Design the fixed core of a small ducted fan: it holds the motor, surrounds the rotor and straightens the air. Datums are the fan axis and the motor's front face.

The rotor has twelve blades and is 119 mm across with a 64 mm hub; its rear face is 8 mm ahead. It turns at 25,000 rpm and leaves the air swirling at 30° at mid-radius. The motor is 56 mm across and 110 mm long, with a 20 mm pilot and two M4 threads 40 mm apart; it needs a path for cooling air through its front. It gives 4.5 N m at peak, and the fan 115 N.

Plastic ducts, bored 126.6 mm, slip on from both ends. Their bores end 31.3 mm ahead and 46.3 mm behind; their rims, 134 mm across, lie 0.3 mm ahead and 12.3 mm behind. A 12 mm wide cable fairing follows behind, 45° below the horizontal, on the left as seen from the front. The flap's seat is 76 mm below the axis, with M5 screws 60 mm apart, 6 mm behind the datum. Thirty a year.

A 0.5 mm gap at 25,000 rpm decides this part. Duct, hub and vanes are one piece of 7075, and the rotor's 120 mm bore and the motor's pilot are machined in one set-up. Separate pieces would add their errors to the gap.

Seven vanes hold the hub. With twelve blades there is no common factor, so the blades never meet all the vanes at once. Each vane starts at 30° to the axis at mid-radius and ends straight. Six are up to 3 mm thick; the seventh grows to 12 mm to run into the cable fairing. The part is milled from both ends, each of which sees one flank of every vane, and the 7 mm root fillets are the cutter's.

The motor sits in a 56.1 mm bore against a 4 mm floor with four 12 mm air holes. A 12 mm flange drops to a 76 mm wide foot with two M5 threads, and gives both ducts a shoulder.

The model, in CadQuery:

```python
"""Stator. Duct tube, flange, motor hub and seven cambered vanes in one piece. The vanes meet the rotor's swirl at 30 degrees and turn it straight.
Their fillets are the cutter's. The fan's axis is Y, which runs aft, and Z points up; the motor's front face lies at y = 139."""

import math
import cadquery as cq

SIDES = (1, -1)
THREAD_PITCH = {3: 0.5, 4: 0.7, 5: 0.8, 6: 1, 8: 1.25, 10: 1.5, 12: 1.75, 16: 2, 20: 2.5, 22: 1.5}
CLEARANCE = {3: 3.4, 4: 4.5, 5: 5.5, 6: 6.6, 8: 9, 10: 11, 12: 13.5, 16: 17.5, 20: 22}
FAN_Z = 84
DUCT_R = 60
HUB_R = 32
TUBE_R = 63
NACELLE_R = 67
TUBE_Y, FLANGE_Y, HUB_Y, VANE_Y = (108, 185), (139, 151), 135, (139, 171)
VANES, VANE_T, VANE_EDGE, VANE_TWIST, VANE_FILLET = 7, 3, 1.2, 11.5, 7
LEAD_VANE_T = 12
LEAD_ANGLE = 225
MOTOR_D = 56
MOTOR_Y = (139, 249)
MOTOR_PILOT = 20
MOTOR_SCREWS = [(20 * s, 0) for s in SIDES]
VENT_D = 12
HUB_VENTS = [(10 * a, 17 * b) for a in SIDES for b in SIDES]
FOOT_W = 76
STATOR_SCREWS = [(30 * s, 145) for s in SIDES]
FLAP_DECK = 8


def at_y(y):
    """Sketch plane (x, z), extruded toward -y."""
    return cq.Workplane("XZ", origin=(0, y, 0))


def tapped(body, points, z, size, depth):
    """Blind threads, with the tap drill's run-out under them."""
    thread = cq.Workplane("XY", origin=(0, 0, z)).pushPoints(points).circle(size / 2).extrude(depth)
    drill = (
        cq.Workplane("XY", origin=(0, 0, z))
        .pushPoints(points)
        .circle((size - THREAD_PITCH[size]) / 2)
        .extrude(depth + 2 * THREAD_PITCH[size])
    )
    return body.cut(thread).cut(drill)


FOOT_Z_LOCAL = FLAP_DECK - FAN_Z


def vane_section(share, lead):
    """Angle of a vane and the offsets of its two flanks, from its leading edge (0) to where it runs straight (1). The lead vane swells into the cable fairing."""
    half = (VANE_T - (VANE_T - VANE_EDGE) * (1 - share) ** 3) / 2
    swell = (LEAD_VANE_T - VANE_T) / 2 * lead
    return VANE_TWIST * (1 - share) ** 2, {1: half - swell * math.cos(math.pi * share), -1: -half - swell}


def vane_fillets(offset, side):
    """Centres of the fillets between a vane's flank and the hub and the tube."""
    across = offset + side * VANE_FILLET
    return [
        cq.Vector(math.sqrt(r**2 - across**2), across, 0)
        for r in (HUB_R + VANE_FILLET - 0.1, DUCT_R - VANE_FILLET + 0.05)
    ]


def vane_flank(offset, side):
    """Points along a flank from the hub to the tube, with the middles of its two fillets."""
    inner, outer = vane_fillets(offset, side)
    inward, outward = inner.normalized() * -1, outer.normalized()
    down = cq.Vector(0, -side, 0)
    points = [
        inner + inward * VANE_FILLET,
        inner + (inward + down).normalized() * VANE_FILLET,
        cq.Vector(inner.x, offset, 0),
        cq.Vector(outer.x, offset, 0),
        outer + (outward + down).normalized() * VANE_FILLET,
        outer + outward * VANE_FILLET,
        outward * (TUBE_R - 0.5),
    ]
    return [(p.x, p.y) for p in points]


def vane_wire(y, angle, flanks):
    root, root_mid, start, end, tip_mid, tip, head = vane_flank(flanks[1], 1)
    root2, root_mid2, start2, end2, tip_mid2, tip2, head2 = vane_flank(flanks[-1], -1)
    return (
        at_y(y)
        .moveTo(*root)
        .threePointArc(root_mid, start)
        .lineTo(*end)
        .threePointArc(tip_mid, tip)
        .lineTo(*head)
        .lineTo(*head2)
        .lineTo(*tip2)
        .threePointArc(tip_mid2, end2)
        .lineTo(*start2)
        .threePointArc(root_mid2, root2)
        .close()
        .rotate((0, 0, 0), (0, 1, 0), angle)
        .val()
    )


def guide_vane(lead):
    sections = [
        vane_wire(VANE_Y[0] + (VANE_Y[1] - VANE_Y[0]) * k / 8, *vane_section(k / 8, lead))
        for k in range(9)
    ]
    trailing = vane_wire(TUBE_Y[1], 0, {s: s * (LEAD_VANE_T if lead else VANE_EDGE) / 2 for s in SIDES})
    cambered = cq.Solid.makeLoft(sections)
    straight = cq.Solid.makeLoft([sections[-1], trailing], True)
    return cq.Workplane(obj=cambered).union(cq.Workplane(obj=straight))


vanes = [guide_vane(True)] + [guide_vane(False)] * (VANES - 1)

flange = (
    at_y(FLANGE_Y[1])
    .circle(NACELLE_R)
    .extrude(FLANGE_Y[1] - FLANGE_Y[0])
    .union(
        at_y(FLANGE_Y[1])
        .center(0, FOOT_Z_LOCAL / 2)
        .rect(FOOT_W, -FOOT_Z_LOCAL)
        .extrude(FLANGE_Y[1] - FLANGE_Y[0])
    )
    .edges("|Y")
    .edges(">>Z[1]")
    .fillet(8)
)

stator = (
    at_y(TUBE_Y[1])
    .circle(TUBE_R)
    .extrude(TUBE_Y[1] - TUBE_Y[0])
    .union(flange)
    .cut(at_y(TUBE_Y[1]).circle(DUCT_R).extrude(TUBE_Y[1] - TUBE_Y[0]))
    .union(at_y(TUBE_Y[1]).circle(HUB_R).extrude(TUBE_Y[1] - HUB_Y))
)
for k, vane in enumerate(vanes):
    stator = stator.union(vane.rotate((0, 0, 0), (0, 1, 0), 360 * k / VANES - LEAD_ANGLE))

stator = (
    stator
    .cut(at_y(MOTOR_Y[0]).circle((MOTOR_D + 0.1) / 2).extrude(-50))
    .cut(at_y(HUB_Y).circle(MOTOR_PILOT / 2).extrude(-4))
    .cut(at_y(HUB_Y).pushPoints(MOTOR_SCREWS).circle(CLEARANCE[4] / 2).extrude(-4))
    .cut(at_y(HUB_Y).pushPoints(HUB_VENTS).circle(VENT_D / 2).extrude(-4))
)
stator = tapped(stator, STATOR_SCREWS, FOOT_Z_LOCAL, 5, 12)

result = stator
```
